This piece carries a 3D printer's print head along a horizontal beam. Coordinates start at the extruder motor's axis and face: x right, y rearward, z up.

- Extruder back at y = 25, with M3 screws at (±15.5, 15.5) and (±13, −28.5) in x, z.
- Beam: 20 mm square, centre y = 43.5, z = −10.5. Three 24 mm V wheels run on it, 11 mm wide at the hub, on M5 axles at (0, 9.5) and (±26, −30.5). The lower two need adjustment.
- The belt's lower run has its underside at z = 24.1, centre y = 61. Both belt ends are held here; pull up to 65 N.
- Home switch behind the carriage: M2 holes at (24, −9.75) and (24, −16.25).
- Air duct screws, M3, at (−31.5, −11) and (−36.5, −46).
- Key access from behind to a set screw at (−4.5, −28).
- Head mass 0.55 kg; 20 a year.

The head is in front of the beam and the belt behind it, so the carriage must reach over the top wheel. That wheel's rim stands at z = 21.5 and the belt at 24.1, which leaves 2.6 mm. A 2 mm steel flange fits with 0.6 mm to spare, so the whole carriage is one laser-cut sheet with a single bend, powder coated.

The flange is 38 mm wide. The belt pulls 34 mm behind the upright plate. That bends the flange with only 65 × 34 / 481 = 4.6 MPa, but twists the sheet below the bend with 3 × 65 × 34 / (38 × 2²) = 44 MPa, still below yield. Two clinch nuts in the flange take the screws of a belt clamp.

The upper axle has a plain 5.2 mm hole. The lower two have 7.2 mm holes, set 0.8 mm inward for eccentric spacers that close the wheels on the beam. Clinch nuts take the duct screws, the switch holes are tapped M2, and a 4 mm hole lets a key reach the set screw. The outline is cut back to what these points need.

The part in CadQuery (millimetres):

```python
"""X carriage."""

import cadquery as cq

CLEAR = {2: 2.4, 2.5: 2.9, 3: 3.4, 4: 4.5, 5: 5.5}  # clearance holes; tapped holes are drawn at their major diameter
CLINCH = {3: (4.2, 6.3, 1.5), 5: (6.4, 8.7, 2)}  # clinch nuts: hole, body, height
PLATE_T = 3  # aluminium plates
STEEL_T = 2  # brackets and carriage
BEND_R = 1.5
BAR = 20
HALF = BAR / 2
UPRIGHT_L = 420
FOOT_H = 12
BASE_TOP = FOOT_H + 2 * BAR
TOP_UNDER = BASE_TOP + UPRIGHT_L
TOP_SLOT = TOP_UNDER + HALF
MOTOR_HOLES = 31
BELT_T = 1.3
PULLEY_R = 6.1
IDLER_W = 9
WHEEL_HUB = 11
WHEEL_OFF = 20  # from the middle of the bar
ECCENTRIC = 0.8
ECCENTRIC_HOLE = 7.2
Y_SPACER = 8
X_SPACER = 11
AXLE_HOLE = 5.2
BEAM_Y = 196
GANTRY_Z = TOP_SLOT + WHEEL_HUB / 2 + Y_SPACER  # underside of the gantry plates
BEAM_Z = GANTRY_Z + PLATE_T + HALF
BEAM_BACK = BEAM_Y + HALF
X_BELT_Z = 550.5
X_BELT_Y = BEAM_BACK + STEEL_T + 1 + IDLER_W / 2
HEAD_Z = 519
FRONT_T = 5
BODY_T = 20
BODY_BOTTOM = -33
BODY_BACK = FRONT_T + BODY_T
HEAD_Y = BEAM_Y - WHEEL_HUB / 2 - X_SPACER - STEEL_T - BODY_BACK
FILAMENT_X = -4.5
BODY_SCREWS = [(-MOTOR_HOLES / 2, MOTOR_HOLES / 2), (MOTOR_HOLES / 2, MOTOR_HOLES / 2), (-13, -28.5), (13, -28.5)]
STUB_SCREW = 5
X_WHEELS = [(0, BEAM_Z + WHEEL_OFF - HEAD_Z), (-26, BEAM_Z - WHEEL_OFF - HEAD_Z), (26, BEAM_Z - WHEEL_OFF - HEAD_Z)]
FLANGE_X, FLANGE_TOP = (-11, 27), X_BELT_Z - PULLEY_R - BELT_T - HEAD_Z
BELT_AT = X_BELT_Y - HEAD_Y
CLAMP_SCREWS = [(8, BELT_AT - 8), (8, BELT_AT + 7.5)]
DUCT_SCREWS = [(-31.5, -11), (-36.5, -46)]
SWITCH_HOLES = 6.5
SWITCH_BUTTON = 2.5
X_SWITCH = (24, BEAM_Z - HEAD_Z - SWITCH_BUTTON)
SKETCH_PLANES = {"X": ("YZ", 1), "Y": ("XZ", -1)}  # plane, and the way of its normal along the axis


def about(size, middle=0):
    return middle - size / 2, middle + size / 2


def prism(points, axis, span):
    """Extrudes an outline through points (a, b), or (a, b, corner radius), over a span of the axis. Along X it is drawn in (y, z), along Y in (x, z)."""
    name, way = SKETCH_PLANES[axis]
    length = way * (span[1] - span[0])
    base = cq.Workplane(name).workplane(offset=way * span[0])
    body = base.polyline([p[:2] for p in points]).close().extrude(length)
    for a, b, radius in (p for p in points if len(p) == 3):
        middle = base.plane.toWorldCoords((a, b, length / 2)).toTuple()
        body = body.edges(f"|{axis}").edges(cq.selectors.NearestToPointSelector(middle)).fillet(radius)
    return body


def bent(leg_a, leg_b, t):
    """The section of sheet that is bent square, with its outer corner at the origin; a leg's sign gives its way."""
    a, b = t * leg_a / abs(leg_a), t * leg_b / abs(leg_b)
    return [(0, 0, BEND_R + t), (leg_a, 0), (leg_a, b), (a, b, BEND_R), (a, leg_b), (0, leg_b)]


def shifted(points, a, b):
    return [(p[0] + a, p[1] + b, *p[2:]) for p in points]


def eccentric_centre(wheel):
    return wheel[0] - ECCENTRIC * wheel[0] / abs(wheel[0]), wheel[1]


def make_x_carriage():
    under = FLANGE_TOP - STEEL_T - BEND_R - 1
    left, right = FLANGE_X
    shape = [(-42, -51.5, 3), (-27, -51.5, 3), (-18, -38, 3), (33, -38, 4), (33, -25, 3), (right, -20, 3), (right, FLANGE_TOP + 1), (left, FLANGE_TOP + 1), (left, under, 1), (-21, under, 2), (-21, -3, 3), (-42, -3, 3)]
    section = shifted(bent(BELT_AT + 13 - BODY_BACK, -80, STEEL_T), BODY_BACK, FLANGE_TOP)
    return (
        prism(section, "X", (-40, 40))
        .intersect(prism(shape, "Y", (BODY_BACK, BELT_AT + 13)))
        .copyWorkplane(cq.Workplane("XZ", origin=(0, BODY_BACK, 0)))
        .pushPoints(X_WHEELS[:1])
        .hole(AXLE_HOLE, STEEL_T)
        .pushPoints([eccentric_centre(w) for w in X_WHEELS[1:]])
        .hole(ECCENTRIC_HOLE, STEEL_T)
        .pushPoints(BODY_SCREWS)
        .hole(CLEAR[3], STEEL_T)
        .pushPoints(DUCT_SCREWS)
        .hole(CLINCH[3][0], STEEL_T)
        .pushPoints([(FILAMENT_X, BODY_BOTTOM + STUB_SCREW)])
        .hole(4, STEEL_T)  # way to the heat sink's set screw
        .pushPoints([(X_SWITCH[0], z) for z in about(SWITCH_HOLES, X_SWITCH[1])])
        .hole(2, STEEL_T)
        .copyWorkplane(cq.Workplane("XY", origin=(0, 0, FLANGE_TOP)))
        .pushPoints(CLAMP_SCREWS)
        .hole(CLINCH[3][0], STEEL_T)
    )


result = make_x_carriage()
```
